This panel closes the low opening in the front of a glue dispenser's base and holds the mains switch and two sockets, which operators push and plug by hand. The opening is 604 mm wide and 48 mm high with 6 mm upper corners, and the panel must come out through it. It rests on the frame, which has M4 threads at x 0 and ±271, height 9, measured from the middle of the lower edge. The snap-in switch needs 13 x 19.2 mm at x -180, height 25; the USB socket 15 x 7.6 mm at x 2, height 21, with M3 screws 29 mm apart; the nine-pin D-sub its standard cut-out at x 172, height 21, with 4-40 posts 25 mm apart. The panel's earth wire goes on an M4 stud, 8 mm long with a 9 mm flange, welded to the inside at x -140, height 30. We need 300 a year, for indoor use with occasional glue drips.

A flat sheet is enough, because the frame backs its lower edge, close below the sockets. I laser cut it from 1.5 mm DC01, which gives clean socket openings without punch tools at 300 a year, and powder coat it. The earth stud, which the model still lacks, is welded on first, and its thread and flange are masked, so that the earth wire's terminal meets bare metal.

At 602 x 47 mm it clears the opening by 1 mm at the sides and top, so it can be drawn out forwards with its sockets. The upper corners have a 5 mm radius to keep that gap round the bend.

Three 4.5 mm holes take the M4 screws. The USB screws get 3.4 mm holes and the D-sub posts 3.2 mm. The D-sub cut-out is 20.5 mm wide at its broad side and 11.4 mm high, with 10° flanks. There is no spare hole: mains leads run behind the panel, and an empty 7 mm hole would let a thin tool or glue in to them.

The part in FreeCAD (millimetres):

```python
"""Front panel, seen from outside; the origin lies 15 mm below the middle of its lower edge."""

import math
import FreeCAD as App
import Part
from FreeCAD import Vector

CLEAR = {3: 3.4, 4: 4.5, 5: 5.5, 6: 6.6, 8: 9}  # clearance holes
CORNER = 2
FOOT_H = 15
SHELL_T = 1.5
NOTCH_W, NOTCH_R, NOTCH_TOP = 604, 6, 63
PANEL_GAP = 1
PANEL_SCREWS = [(-271, 24), (0, 24), (271, 24)]
ROCKER_AT, ROCKER_CUT = (-180, 40), (13, 19.2)
USB_AT, USB_CUT, USB_SCREWS = (2, 36), (15, 7.6), 29  # USB type A panel socket
DSUB_AT = (172, 36)
DE9_SCREWS = 25
DSUB_CUT = (4.5, 11.4)
DSUB_SLANT = 10
JACK_HOLE = 3.2


def both(size, middle=0):
    return (middle - size / 2, middle + size / 2)


def grid(dx, dy, x=0, y=0):
    return [(i, j) for i in (both(dx, x) if dx else [x]) for j in (both(dy, y) if dy else [y])]


def outline(*corners):
    """A plate, SHELL_T thick with its top at z = 0, through corners (x, y, radius)."""
    points = [Vector(x, y, -SHELL_T) for x, y, radius in corners]
    arcs = []
    for i, corner in enumerate(points):
        radius = corners[i][2]
        before = (points[i - 1] - corner).normalize()
        after = (points[(i + 1) % len(points)] - corner).normalize()
        middle = (before + after).normalize()
        half = before.getAngle(after) / 2
        reach = radius / math.tan(half)
        arcs.append((corner + before * reach,
                     corner + middle * (radius / math.sin(half) - radius),
                     corner + after * reach))
    edges = []
    for arc, following in zip(arcs, arcs[1:] + arcs[:1]):
        edges.append(Part.Arc(*arc).toShape())
        edges.append(Part.LineSegment(arc[2], following[0]).toShape())
    return Part.Face(Part.Wire(edges)).extrude(Vector(0, 0, SHELL_T))


def holes(places, diameter):
    return [Part.makeCylinder(diameter / 2, SHELL_T, Vector(x, y, -SHELL_T)) for x, y in places]


def d_shape(screws, size):
    """The outline of a D-subminiature shell, or of its cut-out."""
    half, high = (screws - size[0]) / 2, size[1] / 2
    low = half - 2 * high * math.tan(math.radians(DSUB_SLANT))
    return outline((-low, -high, CORNER), (low, -high, CORNER), (half, high, CORNER), (-half, high, CORNER))


def panel(notch_top, screws):
    """A panel's blank, seen from outside, with the holes for its screws."""
    x, top, r = NOTCH_W / 2 - PANEL_GAP, notch_top - PANEL_GAP, NOTCH_R - PANEL_GAP
    blank = outline((-x, FOOT_H, CORNER), (x, FOOT_H, CORNER), (x, top, r), (-x, top, r))
    return blank.cut(holes(screws, CLEAR[4]))


front = panel(NOTCH_TOP, PANEL_SCREWS)

rocker = Part.makeBox(*ROCKER_CUT, SHELL_T,
                      Vector(ROCKER_AT[0] - ROCKER_CUT[0] / 2, ROCKER_AT[1] - ROCKER_CUT[1] / 2, -SHELL_T))

left, right = both(USB_CUT[0], USB_AT[0])
bottom, top = both(USB_CUT[1], USB_AT[1])
usb = outline((left, bottom, CORNER / 2), (right, bottom, CORNER / 2),
              (right, top, CORNER / 2), (left, top, CORNER / 2))

dsub = d_shape(DE9_SCREWS, DSUB_CUT).translated(Vector(*DSUB_AT, 0))

front = front.cut([rocker, usb, dsub])
front = front.cut(holes(grid(USB_SCREWS, 0, *USB_AT), CLEAR[3])
                  + holes(grid(DE9_SCREWS, 0, *DSUB_AT), JACK_HOLE))

result = front
Part.show(result)
```
